The job is the running surface of a load wheel, four to a robot and 800 a year.

The wheel rolls on the flat aluminium flange of an overhead rail, indoors, from -20 to 55 °C. The hub is aluminium, 28 mm in diameter and 19 mm wide, with 0.4 mm chamfers at its edges. The axle sits 19 mm above the rail. Each wheel carries 212 N while rolling at 0.8 m/s, and up to 370 N at standstill. Two of the four also drive and brake, with up to 75 N each at the rim.

The surface has to run quietly, grip the rail and never creep round the hub. Plan for 2 mm of wear. Near each wheel a steel safety hook, which rises and sinks with the axle, reaches over the flange and clears it by 1 mm.

Grip and quiet running call for an elastomer, and 75 N at the rim calls for a bond that cannot creep. So I mould TPU straight on the finished hub. It does not bond to bare aluminium, so the hub's outside is first grit-blasted and coated with a bonding agent for TPU. The 75 N at the rim are 102 N at the hub, less than 0.1 MPa of shear, and such a bond holds several MPa.

The axle's height sets the outside at 38 mm, which leaves 5 mm of material, well over the 2 mm of wear. The safety hooks allow less: they sink as the tyre wears, and drag on the flange after 1 mm. Before the robot is built, their upper jaws must be raised by 2 mm, to 3 mm over the flange. A groove 3 mm deep and about 2 mm wide splits the surface into two treads; 2 mm of TPU remains under it, and after full wear it is still 1 mm deep. Because the groove would lock the tyre in a mould that opens along the axle, the mould parts through the axis instead.

The tyre stops 1.5 mm short of each of the hub's faces at the foot, and 1.9 mm at the tread. Beside the 0.4 mm chamfers that gives the mould 1.1 mm of the full diameter to seal on. A tyre that stopped 0.5 mm short, just clear of the chamfers, would leave it only 0.1 mm, too little to hold back the TPU. I ask the hooks' designer for the raised jaws, which are not drawn yet; this model leaves out the hooks. The treads' edges have radii of 0.8 and 1 mm.

The model, in build123d:

```python
"""Tyre. Twin polyurethane tread, moulded on the hub."""

from build123d import *

WHEEL_D = 38
WHEEL_W = 19
HUB_D = 28
TREAD_GAP = 2
TYRE_INSET = 1.5  # from the hub's faces; the mould seals on the bare strip of the hub beside the tyre


def outline(points, plane=Plane.XY):
    """A closed sketch through (u, v) or (u, v, corner radius)."""
    with BuildSketch() as shape:
        Polygon(*[p[:2] for p in points], align=None)
        for p in points:
            if len(p) > 2 and p[2]:
                fillet(shape.vertices().sort_by_distance((p[0], p[1], 0))[0], p[2])
    face = shape.faces()[0]
    return plane * (face if face.normal_at().Z > 0 else -face)


hub, top, middle, gap = HUB_D / 2, WHEEL_D / 2, WHEEL_W / 2, TREAD_GAP / 2
with BuildPart() as tyre:
    revolve(outline([(hub, TYRE_INSET), (top, TYRE_INSET + 0.4, 1), (top, middle - gap - 0.2, 0.8), (top - 3, middle - gap + 0.2), (top - 3, middle + gap - 0.2),
                     (top, middle + gap + 0.2, 0.8), (top, WHEEL_W - TYRE_INSET - 0.4, 1), (hub, WHEEL_W - TYRE_INSET)], Plane.XZ), Axis.Z)

result = tyre.part
```
